A radio receiver, 11 x 18 mm and 2.5 to 3.5 mm thick, has to sit on the floor of a drone's nose bay without tape or ties, and stay put in crashes. Renters swap it by hand from the front.

Datum: the axis of a single M2 button screw and the floor's top face; -y is forward, mm. The screw's head is 3.5 across. Two upright side plates have inner faces at x = ±11.4, from y = -26.7 to -12.5; you may bear on them. Standoffs 3.5 across stand at (±12, -2.2). The roof is 19 above the floor. The side plates run on forward and hold a camera there, 19 or 20 wide, on two M2 screws a side, the rear one at y = -34.5. It fills the way out and is removed before the receiver is swapped.

The only load is the receiver's own few grams, under vibration and shock. With one screw, the holder must not turn. We need 1,000 a year.

Receivers differ by 1 mm in thickness, so the grip must be elastic. I mould the holder in TPU with a bridge over the receiver. A rib under the bridge leaves 2.2 mm over the floor, so it presses on a 2.5 mm receiver by 0.3 mm and on a 3.5 mm one by 1.3.

With the camera out, the receiver slides in from the front, over two lips on the floor's front edge, until it meets the boss at the screw and its front end drops behind the lips. The floor reaches 21 mm ahead of the axis, past the receiver's front end at 20.2, and 22 mm under the lips. A bevel 7.8 mm wide in the floor's front edge leaves a fingernail some room under that end.

Without the lips, a thin receiver could slide forward in a nose-first crash, for only the rib's grip would hold it that way. At 100 g a 3 g receiver pulls with 0.003 x 981 = 2.9 N. The bridge and its rib give about 3.5 N/mm (TPU at 30 MPa), so 0.3 mm presses with about 1 N, and friction of 0.5 on two faces holds about 1 N. The lips take the other 1.9 N. One stands on each side of the bevel, 1 mm high, from x = 3.9 to 7.5 and y = -20.5 to -22, with a sloping front. Under the lips the floor runs on from y = -21 to -22, or they would stand on its last 0.5 mm only. The receiver's front end is lifted over the lips to take it out. The bridge pulls the floor up with it, so the key for the camera's screws holds a wing down meanwhile.

One screw can't stop the holder turning, so the floor has two wings, 23 mm over all. They wedge between the side plates with 0.1 mm of squeeze a side. Behind the wings the body is 18 mm wide and passes the standoffs.

A window in the floor is longer than the bridge above it. The core for the bridge's underside comes up through it, so the tool needs no side slide there. The floor is 1.6 mm thick; a boss 2 mm high takes the screw, driven finger-tight.

The part in CadQuery (millimetres):

```python
"""Receiver holder. The receiver is pushed in up to the boss under the screw's head, and the bridge springs onto it. The floor's wings are wedged between the side plates."""

import cadquery as cq

SOFT_HOLE = 2.2
SOFT_GRIP = 0.1
CAMERA_W = 19
SHIM_SQUEEZE = 0.1
SHIM_T = 2  # the camera and a soft shim on each side of it set the distance between the side plates
CAGE_W = CAMERA_W + 2 * (SHIM_T - SHIM_SQUEEZE)
HOLDER_FLOOR, HOLDER_WALL, HOLDER_W, HOLDER_H, HOLDER_SLOT_H = 1.6, 1.5, 18, 6.2, 3
HOLDER_NECK_W, HOLDER_BOSS_D, HOLDER_BOSS_H, HOLDER_FRONT, HOLDER_BEVEL_W = 6.4, 4.4, 2, -21, 7.8
HOLDER_WINDOW, HOLDER_BRIDGE, HOLDER_WALLS = (-17.1, -10.5), (-16.2, -11.9), (-19.5, -9.3)
HOLDER_RIB_W, HOLDER_RIB_GAP = 6, 2.2  # a rib under the bridge presses on an 11 x 18 receiver, 2.5 to 3.5 thick
HOLDER_LIP, HOLDER_LIP_H = (-22, -20.5), 1  # a lip on each side of the bevel keeps the receiver from sliding out forward


def flipped(corners):
    """The same corners on the other side of the centre line."""
    return [(-x, y) for x, y in reversed(corners)]


def whole(half):
    return half + flipped(half)


HOLDER_WING = CAGE_W / 2 + SOFT_GRIP
HOLDER_PLAN = whole([(HOLDER_WING, HOLDER_FRONT), (HOLDER_WING, -15.8), (HOLDER_W / 2, -14.3), (HOLDER_W / 2, -6),
                     (HOLDER_NECK_W / 2, -3.8), (HOLDER_NECK_W / 2, HOLDER_NECK_W / 2)])
HOLDER_SIDE = [(HOLDER_WALLS[0], HOLDER_FLOOR), (HOLDER_WALLS[1] + 1, HOLDER_FLOOR), (HOLDER_WALLS[1], HOLDER_H), (HOLDER_WALLS[0], HOLDER_H)]
HOLDER_LIP_SIDE = [(HOLDER_LIP[0], 0), (HOLDER_LIP[1], 0), (HOLDER_LIP[1], HOLDER_FLOOR + HOLDER_LIP_H),
                   (HOLDER_LIP[0] + HOLDER_LIP_H, HOLDER_FLOOR + HOLDER_LIP_H), (HOLDER_LIP[0], HOLDER_FLOOR)]  # with the floor under it
HOLDER_UNDER = HOLDER_FLOOR + HOLDER_SLOT_H
HOLDER_RIB = [(HOLDER_BRIDGE[0], HOLDER_UNDER), (sum(HOLDER_BRIDGE) / 2 - 0.5, HOLDER_FLOOR + HOLDER_RIB_GAP),
              (sum(HOLDER_BRIDGE) / 2 + 0.5, HOLDER_FLOOR + HOLDER_RIB_GAP), (HOLDER_BRIDGE[1], HOLDER_UNDER)]


def upward(corners, height, z=0):
    """Extrudes a plan (x, y) from z."""
    return cq.Workplane("XY").workplane(offset=z).polyline(corners).close().extrude(height)


def across(corners, x0, x1):
    """Extrudes a side view (y, z) from x0 to x1."""
    return cq.Workplane("YZ").workplane(offset=x0).polyline(corners).close().extrude(x1 - x0)


def band(half_width, ends):
    """A plain rectangle about the centre line."""
    return whole([(half_width, y) for y in ends])


outer, inner = HOLDER_W / 2, HOLDER_W / 2 - HOLDER_WALL
bevel = [(HOLDER_FRONT, 0.6), (HOLDER_WALLS[0], HOLDER_FLOOR), (HOLDER_FRONT, HOLDER_FLOOR)]

floor = (
    upward(HOLDER_PLAN, HOLDER_FLOOR)
    .edges("|Z").filter(lambda e: e.Center().y < -14).fillet(0.5)
    .edges("|Z").filter(lambda e: -7 < e.Center().y < -3).fillet(1)
    .edges("|Z and >Y").fillet(3)
)
wall = across(HOLDER_SIDE, inner, outer).edges("|X and >Z").fillet(0.5)
rib = across(HOLDER_RIB, -HOLDER_RIB_W / 2, HOLDER_RIB_W / 2).edges("|X and <Z").fillet(1)
lip = across(HOLDER_LIP_SIDE, HOLDER_BEVEL_W / 2, inner)

holder = (
    floor
    .union(cq.Workplane("XY").circle(HOLDER_BOSS_D / 2).extrude(HOLDER_BOSS_H))
    .cut(upward(band(inner, HOLDER_WINDOW), HOLDER_FLOOR))
    .cut(across(bevel, -HOLDER_BEVEL_W / 2, HOLDER_BEVEL_W / 2))
    .union(wall)
    .union(wall.mirror("YZ"))
    .union(upward(band(inner, HOLDER_BRIDGE), HOLDER_H - HOLDER_UNDER, HOLDER_UNDER))
    .union(rib)
    .union(lip)
    .union(lip.mirror("YZ"))
    .faces("<Z").workplane(origin=(0, 0, 0)).hole(SOFT_HOLE)
)

result = holder
```
